A band saw's coolant sump and oil tank each have a drain and a level glass. Their steel walls are too thin for the threads, so each port needs this part on the outside of its wall.
- Walls: 6 mm at the sump, 3 mm at the tank, each with an 18 mm hole on the port's axis.
- It takes a plug, a drain cock or a sight glass. All have a G3/8 thread 10 mm long and seal on a flat face under a 22 mm hexagon.
- The joint to the wall must hold oil and coolant without pressure, and take the torque of a spanner.
- Room at the tank's drain: a flange lies 23 mm below the axis. The cock stands 40 mm out from its sealing face and must end within 61 mm of the tank's wall.
- One design for all four ports; 800 a year.

A G3/8 thread has a pitch of 1.337 mm. The tank's 3 mm wall would hold about two turns of it, the sump's 6 mm wall about four. The boss gives all ten millimetres of the stud a hold, 10 / 1.337 = 7 turns.

It is a ring turned from S235, which welds to the walls with a fillet all round. That one seam both seals the port and takes the spanner's torque.

- **Diameter 28 mm.** The hexagon measures 25.4 mm over its corners, so it seats fully. Round the 18 mm hole the boss still rests on a ring 4.5 mm wide, and 14 mm of radius stays clear of the flange.
- **Length 14 mm.** The stud ends 4 mm short of the wall. With the cock on it the port reaches 54 mm out, inside the 61 mm allowed.
- **Thread right through.** Either end can face the wall.

CAD program (OpenSCAD, mm):

```openscad
// Port boss.

$fn = 96;

PORT_BOSS_L = 14;
G38 = 16.66;

// Turns a bored cylinder along Z, with both outer ends chamfered.
module shaft(d, length, bore, edge = 0.5) {
    rotate_extrude()
        polygon([
            [bore / 2, 0],
            [d / 2 - edge, 0],
            [d / 2, edge],
            [d / 2, length - edge],
            [d / 2 - edge, length],
            [bore / 2, length]
        ]);
}

shaft(28, PORT_BOSS_L, bore = G38);
```
